- Second closure over a transformer's oil drain. Oil gets stolen, so it must be possible to tie the cap with a sealing wire that has to be cut before the cap will unscrew.
- Datum: the drain body's flat shoulder, 42 mm across; distances run outward.
- The body carries an M30 × 1.5 thread out to 22 mm, with a relief 27.7 mm across at its root.
- Inside the cap stands a plug with a hexagon head, 22 mm across flats, ending at 35 mm.
- A flat rubber seal, 28 × 35 × 2 mm, lies on the shoulder and wants a fifth of squeeze.
- The wire also passes a 2 mm hole in a screw on the body's side, 7 mm behind the shoulder.
- Room: the tank's fins end 54 mm in front of the shoulder, and the cap should not stand out past them.
- If the plug leaks, the cap holds 0.57 bar: a fault's surge of 0.5 bar at the valve on top of the tank, and 0.07 bar from the 0.84 m of oil between valve and drain. A strap wrench tightens it to about 25 Nm.
- 500 a year; outdoors, in rain.

The cap must hold oil if the plug weeps, and show whether anyone has been at the drain. It is turned from S235 bar, 42 mm across like the shoulder, and painted with the working faces masked.

- **Seal recess:** 38 mm across and 1.6 mm deep. The 2 mm seal is squeezed by 0.4 mm, a fifth, and then the cap's rim meets the shoulder. Further tightening cannot crush the rubber.
- **Pilot:** behind the recess a plain 31 mm bore slips over the M30 thread first and centres the cap to 0.5 mm. At 3.9 mm long it is too short to hold the cap square, so the fine thread is started by hand, and the strap wrench only tightens it.
- **Cavity:** 28.5 mm across and 41 mm deep. The plug's head measures 25.4 mm over its corners, which leaves 1.5 mm at the side and 6 mm at the end.
- **Length:** 46 mm with a 5 mm crown, inside the 54 mm allowed.
- **Wire hole:** 2 mm, drilled at 45° through the outer corner, from 5 mm down the side to 5 mm in on the face. It passes 3.8 mm from the cavity, so the cap stays tight.

The model, in build123d:

```python
"""Drain cap. A plain pilot in its mouth centres it on the fine thread. The seal's wire passes through its corner and the screw on the drain body.
z = 0 is the rim, which meets the body's shoulder; DRAIN_SHOULDER and DRAIN_CAP_END are counted from the tank's wall."""

from build123d import *

FINE = 1.5
MOUTH = 0.5
DRAIN_D = 42
DRAIN_SHOULDER = 30
DRAIN_CAP_END = 76
DRAIN_THREAD = 30
SEAL_WIRE_HOLE = 2
SEAL_WIRE_INSET = 5
FLAT_SEAL_ROOM, FLAT_SEAL_GAP = 38, 1.6  # its recess: metal meets metal at a fifth of squeeze
DRAIN_CAP_L = DRAIN_CAP_END - DRAIN_SHOULDER
DRAIN_CAP_CROWN, DRAIN_CAP_PILOT, DRAIN_CAP_TAPPED = 5, 5.5, 27


def outline(corners, plane=Plane.XY):
    """A closed outline through corners (u, v), or (u, v, radius) where a corner is rounded."""
    with BuildSketch(plane) as sketch:
        with BuildLine():
            Polyline(*[c[:2] for c in corners], close=True)
        make_face()
        for corner in corners:
            if len(corner) == 3:
                fillet(sketch.vertices().sort_by_distance((*corner[:2], 0))[0], corner[2])
    return sketch.sketch


def half_section(*corners):
    """The section (radius, z) of a round piece."""
    return outline(corners, Plane.XZ)


r, tapped, ceiling = DRAIN_D / 2, DRAIN_THREAD / 2, DRAIN_CAP_L - DRAIN_CAP_CROWN
core, recess = tapped - FINE / 2, FLAT_SEAL_ROOM / 2
with BuildPart() as cap:
    revolve(half_section((tapped, DRAIN_CAP_PILOT + MOUTH), (tapped + MOUTH, DRAIN_CAP_PILOT), (tapped + MOUTH, FLAT_SEAL_GAP), (recess, FLAT_SEAL_GAP, 0.4), (recess, 0),
                         (r - MOUTH, 0), (r, MOUTH), (r, DRAIN_CAP_L, 2), (0, DRAIN_CAP_L), (0, ceiling), (core, ceiling), (core, DRAIN_CAP_TAPPED), (tapped, DRAIN_CAP_TAPPED)), Axis.Z)
    with Locations(Plane((r, 0, DRAIN_CAP_L - SEAL_WIRE_INSET), z_dir=(1, 0, -1))):
        Hole(SEAL_WIRE_HOLE / 2)

result = cap.part
```
